This housing holds a side channel blower's first impeller and carries the motor behind it. z runs forward from the impeller's middle; angles run anticlockwise from the right, seen from the front.

- Impeller: 324 × 50 mm, sealed by 0.4 mm gaps at back and rim. Inside 237 mm its back is hollow as far as z −3.2, round a 46 mm hub that ends at z −15.
- Cover: 360 mm spigot, joint at z 28.4, seven M6 screws on 378 mm from 270°, ending at z 18. Its channel is 56 mm wide at radius 150, closed for 30° round 270°.
- Seal: 52 × 7 mm, back at z −24.
- Motor: 190.5 mm bore, face at z −48, four M8 rods on 218 mm at 45°.
- Inlet neck: 50 mm bore at radius 150, 295.7°; face at z −64; two M8 bolts 82 mm apart, tilted 18°.
- Base: 171 mm below the shaft; M8 screws at x ±100, z −34 and −56.

Pressure reaches 50 kPa, the metal 110 °C. 3,000 a year.

Impeller, cover, seal and motor must all sit true to one axis. I die cast the housing in A380, which pays at 3,000 a year, and machine only the fits, gap faces, joints and holes. The inlet opens straight back, so the die needs no slide.

The bore is 324.8 mm and the floor lies at z −25.4, which leaves the 0.4 mm gaps. Inside 224 mm the floor steps forward to z −6, into the impeller's hollow, and clears its disc by 2.8 mm. Inside 100 mm it slopes back to z −16.5, which clears the hub's end by 1.5 mm. The channel reaches back to z −46, with 4 mm walls.

At 50 kPa the air pushes the cover off with π × 0.18² × 50,000 = 5.1 kN, or 0.73 kN a screw. Small bosses behind the flange give each screw 10.4 mm of thread; the flange alone would give 7.4 mm.

A ring reaches back to the motor and ends in its spigot. Eight 4 mm ribs tie that ring to the seal's hub and stiffen the thin floor between them.

The two feet have soles about 6 mm thick at the screws. An upright web beside the screws keeps their nuts from turning.

The part in build123d (millimetres):

```python
"""Rear housing."""

from collections import namedtuple
from functools import cache
from math import cos, radians, sin, sqrt, tan
from build123d import *

WALL, DRAFT, SEAT_DRAFT, STOCK = 4, 1.5, 0.55, 0.6
PITCH = {5: 0.8, 6: 1, 8: 1.25, 10: 1.5, 20: 1.5}
CLEAR = {5: 5.5, 6: 6.6, 8: 9}
GASKET_SET = 1.2
AXIS_H, STAGE2_Y, BACK = 200, 56, 51
STAGE1_Y = STAGE2_Y + 2 * BACK
IMPELLER_R = 162
IMPELLER_HALF = 25
GAP = 0.4
CHANNEL_R, CHANNEL_HALF, CHANNEL_Z = 150, 28, 18
LAND_R, LAND, SPIGOT_R, SPIGOT_L, PLAY, RIM_PLAY = 116.5, IMPELLER_HALF + GAP, 180, 3, 0.03, 0.06  # the rim spigots are H7/f7
FRONT_LAND = LAND + 0.1  # heat and pressure carry the impellers forward, so the front gap is the wider one
JOINT, FLANGE_BACK = LAND + SPIGOT_L, 21
BOLTS, BOLT_R, LUG_TOP, REAR_BOSS = 7, 189, 36, 17
STEP = 360 / BOLTS
STRIPPER1, STRIPPER2 = 270, 270 - STEP
BOLT_ANGLES = [STRIPPER1 + k * STEP for k in range(BOLTS)]
PORT_R = 25
SEAL_R = 26
THROAT_R = 23
BOSS_Z = 16.5
SEAL_FLOOR = 24
FRONT_SEAL_Z = 18.5
HUB_SPIGOT = 8
HUB_GROOVE = (2.1, 1.15)
HUB_RING_Z = BACK + 3.5
BEARING_R = 31
BEARING_W = 16
BEARING_Z = 26
PAD_ANGLE, PAD_R, PAD_TOP, PAD_THREAD = STRIPPER2 - 180, 120, 56, 16
CAP_SEAT = 45
CAP_R = 48
CAP_T = 6
CAP_SCREW_R = 41
CAP_NIP = 0.25  # the cap stands so far off the cover, so that its screws (4 N m) clamp the bearing's outer ring
CAP_SPIGOT = CAP_SEAT + CAP_NIP - BEARING_Z - BEARING_W
RING_R = 213
RING_FLAT = 195.5
RING_FACE = 25
COWL_W = 99
COWL_LEAVES = (156, 229)
COWL_SCREW_S = 26
COWL_SCREW_Z = 13
COWL_SEAT_T = 8
COWL_Z = 2 * BACK + RING_FACE - COWL_W
CASING_L = 182
CASING_END = 5
TIE_R = 41
TIE_ANGLE = 18
PILOT_H = 4
OUTLET_X, OUTLET_DROP, OUTLET_Z, OUTLET_T, ADAPTER_T = -210, 36, -8, 7, 14
FLANGE_T = 6
INLET_Z = -64
NECK_BEND = 46
NECK_L = 138
NECK_FLANGE = 9
ADAPTER_TOP, NECK_TOP = ADAPTER_T + PILOT_H, NECK_L + PILOT_H
FRAME_Y = 206
FRAME_L = 215
FIN_R = 123
DECK = 108
MOTOR_TIE_R = 109
RELIEF_R = 95.25
SHIELD_Y, MOTOR_SEAT = FRAME_Y + FRAME_L, STAGE1_Y - FRAME_Y
SHIELD_EAR = 8
SHIELD_FLOOR = 27
SHIELD_HOLE = 30
HOOD_R = 128
HOOD_T = 1
HOOD_SCREW_Y = 428
SHIELD_R = HOOD_R - HOOD_T - 0.1
BOX_Y = 299
BOX_W = 114
BOX_H = 50
LID_SCREW = 49
GLAND_Y = 25
GLAND_Z = 32
GLAND_X = BOX_W / 2 - 1
BOARD_Y = 10
BOARD_Z = 10
STUD_PITCH = 22
EARTH = (-38, -36, 16)
BOX_FEET = [(x, y) for x in (-24, 24) for y in (-28, 44)]
BASE_H = 29
FOOT_X = 100
FOOT_YS = (192, 214)
SOLE_T = 6.5
PROP_Y = 325
SOLE = AXIS_H - BASE_H
FEET = [(i * FOOT_X, y) for i in (-1, 1) for y in FOOT_YS]


def polar(r, angle, z=0):
    return Vector(r * cos(radians(angle)), r * sin(radians(angle)), z)


def circle_of(r, start, count, z):
    return [polar(r, start + k * 360 / count, z) for k in range(count)]


INLET = polar(CHANNEL_R, STRIPPER1 + STEP / 2)
COWL_SEATS = [Rot(Z=a) * Pos(RING_R, way * COWL_SCREW_S) for a, way in zip(COWL_LEAVES, (1, -1))]
Holes = namedtuple("Holes", "name at out d depth kind")
UP, DOWN, SQUARE = (0, 0, 1), (0, 0, -1), ((1, 1), (-1, 1), (-1, -1), (1, -1))
HOLES = {
    "front cover": [Holes("rim screws", circle_of(BOLT_R, STRIPPER1, BOLTS, LUG_TOP), UP, CLEAR[6], LUG_TOP - JOINT, "drill"),
                    Holes("cap screws", circle_of(CAP_SCREW_R, PAD_ANGLE, 4, CAP_SEAT), UP, 6, 12, "blind"),
                    Holes("mounting pads", circle_of(PAD_R, PAD_ANGLE, 3, PAD_TOP), UP, 10, PAD_THREAD, "blind")],
    "middle housing": [Holes("rim screws", circle_of(BOLT_R, STRIPPER1, BOLTS, JOINT), UP, CLEAR[6], JOINT - FLANGE_BACK, "drill"),
                       Holes("adapter screws", [(OUTLET_X, p.X - OUTLET_DROP, OUTLET_Z - p.Y) for p in circle_of(TIE_R, -TIE_ANGLE, 2, 0)], (-1, 0, 0), CLEAR[6], OUTLET_T, "drill"),
                       *[Holes("cowl screw", [seat.position + (0, 0, RING_FACE - COWL_SCREW_Z)], polar(1, a), 5, COWL_SEAT_T, "tap") for seat, a in zip(COWL_SEATS, COWL_LEAVES)]],
    "middle cover": [Holes("rim screws", circle_of(BOLT_R, STRIPPER1, BOLTS, BACK), UP, CLEAR[6], BACK - JOINT, "drill"),
                     *[Holes("cowl screw", [seat.position + (0, 0, COWL_Z + COWL_SCREW_Z)], polar(1, a), 5, COWL_SEAT_T, "tap") for seat, a in zip(COWL_SEATS, COWL_LEAVES)]],
    "rear housing": [Holes("rim screws", circle_of(BOLT_R, STRIPPER1, BOLTS, JOINT), UP, 6, JOINT - REAR_BOSS, "tap"),
                     Holes("motor rods", circle_of(MOTOR_TIE_R, 45, 4, MOTOR_SEAT), DOWN, 8, 17, "blind"),
                     Holes("neck screws", [INLET + p for p in circle_of(TIE_R, TIE_ANGLE, 2, INLET_Z)], DOWN, 8, 12.5, "blind"),
                     Holes("foot screws", [(x, -SOLE, STAGE1_Y - y) for x, y in FEET], (0, -1, 0), CLEAR[8], SOLE_T, "drill")],
    "bearing cap": [Holes("cap screws", circle_of(CAP_SCREW_R, PAD_ANGLE, 4, CAP_T), UP, CLEAR[6], CAP_T, "drill")],
    "motor frame": [Holes("eye bolt", [(0, -DECK, 16)], (0, -1, 0), 8, 15, "tap"),
                    Holes("box screws", [(x, -DECK, BOX_Y - FRAME_Y + y) for x, y in BOX_FEET], (0, -1, 0), 5, 11.5, "blind"),
                    Holes("earth screw", [(-24, -DECK, 170)], (0, -1, 0), 5, 10, "blind"),
                    Holes("prop screw", [(0, FIN_R, PROP_Y - FRAME_Y)], (0, 1, 0), 8, 16, "blind")],
    "end shield": [Holes("motor rods", circle_of(MOTOR_TIE_R, 45, 4, SHIELD_EAR), UP, CLEAR[8], SHIELD_EAR, "drill"),
                   *[Holes("fan cover screw", [polar(HOOD_R - HOOD_T, a, HOOD_SCREW_Y - SHIELD_Y)], polar(1, a), 5, 11, "blind") for a in range(0, 360, 90)]],
    "terminal box": [Holes("lid screws", circle_of(LID_SCREW * sqrt(2), 45, 4, BOX_H), UP, 5, 13, "blind"),
                     Holes("box screws", [(x, y, WALL) for x, y in BOX_FEET], UP, CLEAR[5], WALL + GASKET_SET, "drill"),
                     Holes("board screws", [(0, BOARD_Y + y * STUD_PITCH / 2, BOARD_Z) for y in (-1, 1)], UP, 5, BOARD_Z, "tap"),
                     Holes("earth screw", [EARTH], UP, 5, 10, "blind")],
    "adapter": [Holes("adapter screws", circle_of(TIE_R, -TIE_ANGLE, 2, ADAPTER_TOP), UP, CLEAR[6], ADAPTER_TOP, "drill"),
                Holes("counterbores", circle_of(TIE_R, -TIE_ANGLE, 2, ADAPTER_TOP), UP, 11, 10, "flat"),
                Holes("tie screws", circle_of(TIE_R, TIE_ANGLE, 2, ADAPTER_TOP), UP, 6, ADAPTER_TOP, "tap")],
    "neck": [Holes("neck screws", circle_of(TIE_R, 0, 2, 0), DOWN, CLEAR[8], NECK_FLANGE, "drill"),
             Holes("tie screws", [(2 * NECK_BEND + x, 0, NECK_TOP) for x in (TIE_R, -TIE_R)], UP, 6, 16, "blind")],
    "outlet casing": [Holes("tie screws", circle_of(TIE_R, TIE_ANGLE, 2, CASING_L), UP, CLEAR[6], CASING_END, "drill")],
    "inlet casing": [Holes("tie screws", circle_of(TIE_R, -TIE_ANGLE, 2, CASING_L), UP, CLEAR[6], CASING_END, "drill")],
    "port flange": [Holes("tie screws", circle_of(TIE_R, 0, 2, 0), DOWN, CLEAR[6], FLANGE_T, "drill")],
    "shaft": [Holes("end screw", [(0, 0, 0)], DOWN, 10, 23, "blind")],
}
ENTRIES = [(GLAND_X, y, GLAND_Z) for y in (GLAND_Y, -GLAND_Y)]
HOLES["terminal box"] += [Holes("gland seats", [(x + 1, y, z) for x, y, z in ENTRIES], (1, 0, 0), 28, 1, "flat"), Holes("cable entries", ENTRIES, (1, 0, 0), 20, 9, "tap")]
COVER_JOINT = [(LAND_R, 24), (LAND_R, FRONT_LAND), (SPIGOT_R - RIM_PLAY, FRONT_LAND), (SPIGOT_R - RIM_PLAY, JOINT), (218, JOINT), (218, 24)]
HOUSING_BORE = [(LAND_R, 31), (LAND_R, -LAND), (IMPELLER_R + GAP, -LAND), (IMPELLER_R + GAP, LAND), (SPIGOT_R, LAND), (SPIGOT_R, JOINT), (230, JOINT), (230, 31)]
SEAL_SEAT = [(0, 1 - BOSS_Z), (SEAL_R + 0.8, 1 - BOSS_Z), (SEAL_R, -1 - BOSS_Z), (SEAL_R, -SEAL_FLOOR), (0, -SEAL_FLOOR)]
THROAT = [(0, -70), (THROAT_R, -70), (THROAT_R, 60), (0, 60)]
TURNED = {
    "front cover": [THROAT, COVER_JOINT, [(0, 47), (CAP_R + 0.8, 47), (CAP_R + 0.8, CAP_SEAT), (BEARING_R, CAP_SEAT), (BEARING_R, BEARING_Z),
                                          (SEAL_R + 0.4, BEARING_Z), (SEAL_R, BEARING_Z - 1), (SEAL_R, FRONT_SEAL_Z), (0, FRONT_SEAL_Z)]],
    "middle housing": [THROAT, HOUSING_BORE, SEAL_SEAT, [(0, -53), (215, -53), (215, -BACK), (SEAL_R + 0.6, -BACK), (SEAL_R, 1.5 - BACK), (SEAL_R, HUB_SPIGOT + 1 - BACK), (0, HUB_SPIGOT + 1 - BACK)]],
    "middle cover": [THROAT, COVER_JOINT, [(SEAL_R - 1, BACK + HUB_SPIGOT + 1), (215, BACK + HUB_SPIGOT + 1), (215, BACK), (SEAL_R - PLAY, BACK), (SEAL_R - PLAY, BACK + HUB_SPIGOT - 1)],
                     [(SEAL_R + x * HUB_GROOVE[1], HUB_RING_Z + z * HUB_GROOVE[0] / 2) for x, z in SQUARE]],
    "rear housing": [THROAT, HOUSING_BORE, SEAL_SEAT, [(RELIEF_R - PLAY, MOTOR_SEAT - 5), (118, MOTOR_SEAT - 5), (118, MOTOR_SEAT), (RELIEF_R - PLAY, MOTOR_SEAT)]],
}


def outline(points):
    """A face through (x, y) corners; a third number rounds that corner."""
    with BuildSketch() as s:
        Polygon(*[p[:2] for p in points], align=None)
        for p in points:
            if len(p) > 2:
                fillet(s.vertices().sort_by_distance((*p[:2], 0))[0], p[2])
    return s.sketch


def turned(points):
    with BuildPart() as p:
        with BuildSketch(Plane.XZ):
            add(outline(points))
        revolve(axis=Axis.Z)
    return p.part


def drafted(sketch, root, tip, angle=DRAFT):
    """The sketch, drawn from z = root to z = tip and narrowing on the way."""
    neutral = Plane((0, 0, root), z_dir=(0, 0, tip - root))
    prisms = [Solid.extrude(Pos(Z=root) * face, (0, 0, tip - root)) for face in sketch.faces()]
    return Part(Compound([prism.draft(prism.faces().sort_by(Axis.Z)[1:-1], neutral, angle) for prism in prisms]).wrapped)


def peg(r, root, tip, angle=DRAFT):
    """A round boss or core pin that has the radius r at its tip."""
    return turned([(0, root), (r + abs(tip - root) * tan(radians(angle)), root), (r, tip), (0, tip)])


def around(angles):
    return Locations(*[Rot(Z=a) for a in angles])


def holes(sets):
    """The room that drills and taps leave."""
    tools = []
    for h in sets:
        points = [(0, 0.3), (h.d / 2, 0.3), (h.d / 2, -h.depth), (0, -h.depth - 0.3 * h.d * (h.kind == "point"))]
        if h.kind == "blind":
            core, floor = round(h.d - PITCH[h.d], 1) / 2, h.depth + 2 * PITCH[h.d]
            points[3:] = [(core, -h.depth), (core, -floor), (0, -floor - core * tan(radians(20)))]
        tools += [Plane(at, z_dir=h.out) * turned(points) for at in h.at]
    return tools


def core_pins(h, depth):
    """Tapered leads that the die casts where these holes are drilled."""
    r = (h.d - (h.kind != "drill") * PITCH.get(h.d, 0)) / 2 - 0.3 - depth * tan(radians(DRAFT))
    return [Plane(at, z_dir=h.out) * peg(r, 1, -depth) for at in h.at]


def machined(casting, name):
    with BuildPart() as p:
        add(casting)
        add([turned(cut) for cut in TURNED.get(name, [])] + holes(HOLES[name]), mode=Mode.SUBTRACT)
    return p.part


def channel(half, start, stripper, side):
    """The side channel, or its wall, from z = start to its crown on that side; it ends in a dome each side of the stripper."""
    mouth = half + (CHANNEL_Z - side * start) * tan(radians(1.2))
    flank = [(mouth, start), (half - 0.6, side * (CHANNEL_Z + half), half - 1)]
    with BuildPart() as dome:
        with BuildSketch(Plane.XZ):
            add(outline([(0, start), *flank, (0, flank[1][1])]))
        revolve(axis=Axis.Z, revolution_arc=180)
    with BuildPart() as p:
        with BuildSketch(Plane.XZ), Locations((CHANNEL_R, 0)):
            add(outline(flank + [(-x, *rest) for x, *rest in reversed(flank)]))
        revolve(axis=Axis.Z, revolution_arc=360 - STEP)
        with Locations(Pos(CHANNEL_R) * Rot(Z=180), Rot(Z=-STEP) * Pos(CHANNEL_R)):
            add(dome.part)
    return Rot(Z=stripper + STEP / 2) * p.part


def lugs():
    with BuildSketch() as s, around(BOLT_ANGLES):
        add(outline([(BOLT_R - 14, -10), (BOLT_R - 4, -10.5), (RING_FLAT, -6.5, 5), (RING_FLAT, 6.5, 5), (BOLT_R - 4, 10.5), (BOLT_R - 14, 10)]))
    return s.sketch


def housing_shell(hub_end, stripper):
    """The deep half of a stage, before its channel is hollowed."""
    face, joint = STOCK - LAND, JOINT + STOCK
    with BuildPart() as p:
        add(channel(CHANNEL_HALF + WALL, FLANGE_BACK + 1, stripper, -1))
        add(turned([(0, joint), (186, joint), (186.3, FLANGE_BACK), (167.4, FLANGE_BACK, 1), (166.4, -LAND - WALL), (112.8, -LAND - WALL, 3), (108.6, -10, 2),
                    (51.5, -10, 5), (30.3, -22, 2), (29.5, hub_end), (0, hub_end)]))
        add(drafted(lugs(), FLANGE_BACK, joint))
    room = turned([(0, 30), (SPIGOT_R - 0.5, 30), (SPIGOT_R - 0.7, LAND + STOCK), (IMPELLER_R, LAND + STOCK), (IMPELLER_R - 1, face, 1), (116, face, 0.5), (112, -6, 3), (50, -6, 5), (33, -BOSS_Z, 3),
                   (SEAL_R - 0.4, -BOSS_Z), (SEAL_R - 0.7, STOCK - SEAL_FLOOR), (THROAT_R - 0.3, STOCK - SEAL_FLOOR), (THROAT_R - 0.9, hub_end), (0, hub_end)])
    return p.part, [room, channel(CHANNEL_HALF, 31, stripper, -1)]


@cache
def rear_housing_casting():
    shell, rooms = housing_shell(-SEAL_FLOOR - WALL, STRIPPER1)
    seat, inlet = MOTOR_SEAT - STOCK, INLET_Z - STOCK
    with BuildPart() as p:
        add(shell)
        add(turned([(92, -8), (99.5, -8), (98.7, seat), (RELIEF_R + 0.7, seat), (RELIEF_R + 0.5, MOTOR_SEAT - SPIGOT_L), (93, MOTOR_SEAT - SPIGOT_L)]))
        with around(range(45, 360, 90)):
            add([Pos(MOTOR_TIE_R) * peg(8, -8, seat, 1), drafted(outline([(95, -3), (104, -3), (104, 3), (95, 3)]), -8, seat, 1)])
            add(Pos(MOTOR_TIE_R - 3.5) * peg(3.5, 0, -22), mode=Mode.SUBTRACT)
        with around(range(0, 360, 45)):
            add(Rot(Z=22.5) * drafted(outline([(28, -2), (94, -2), (94, 2), (28, 2)]), -7, -26))
        with around(BOLT_ANGLES):
            add(Pos(BOLT_R) * peg(5.8, FLANGE_BACK, REAR_BOSS))
        with Locations(Pos(INLET) * Rot(Z=TIE_ANGLE)):
            add([peg(PORT_R + 5, -22, inlet, 1), drafted(outline([(TIE_R * x, 2.5 * y) for x, y in SQUARE]), -26, inlet, 1)])
            add([Pos(x) * peg(6, -26, inlet, 1) for x in (-TIE_R, TIE_R)])
            add(Pos(-TIE_R) * peg(2.8, -20, -44), mode=Mode.SUBTRACT)
        for side in (-1, 1):
            foot = [(-9, -1.3), (12, -1.3, 3), (12, 34), (6.2, 34), (6.2, SOLE_T), (-9, SOLE_T)]  # its web keeps the nuts from turning
            add(drafted(outline([(side * (FOOT_X + x), y - SOLE, *r) for x, y, *r in foot]), FLANGE_BACK, INLET_Z, SEAT_DRAFT))
        add([pin for k, depth in ((0, 9), (1, 19), (2, 13)) for pin in core_pins(HOLES["rear housing"][k], depth)], mode=Mode.SUBTRACT)
        for room in (*rooms, Pos(INLET) * peg(PORT_R, -CHANNEL_Z, inlet)):
            add(room, mode=Mode.SUBTRACT)
    return p.part


TURNED["bearing cap"] = [[(0, -5), (50, -5), (50, 0), (BEARING_R - PLAY, 0), (BEARING_R - PLAY, -CAP_SPIGOT), (0, -CAP_SPIGOT)]]
TURNED["end shield"] = [[(0, 0), (BEARING_R, 0), (BEARING_R, SHIELD_FLOOR), (SHIELD_HOLE / 2, SHIELD_FLOOR), (SHIELD_HOLE / 2, 40), (0, 40)],
                        [(RELIEF_R - PLAY, -5), (135, -5), (135, 20), (SHIELD_R, 20), (SHIELD_R, 0), (RELIEF_R - PLAY, 0)]]

with BuildPart() as p:
    add(machined(rear_housing_casting(), "rear housing"))
    split(bisect_by=Plane.XY.offset(INLET_Z))
    with Locations((-FOOT_X, -SOLE - 5, -20), (FOOT_X, -SOLE - 5, -20)):
        Box(34, 10, 100, mode=Mode.SUBTRACT)

result = p.part
```
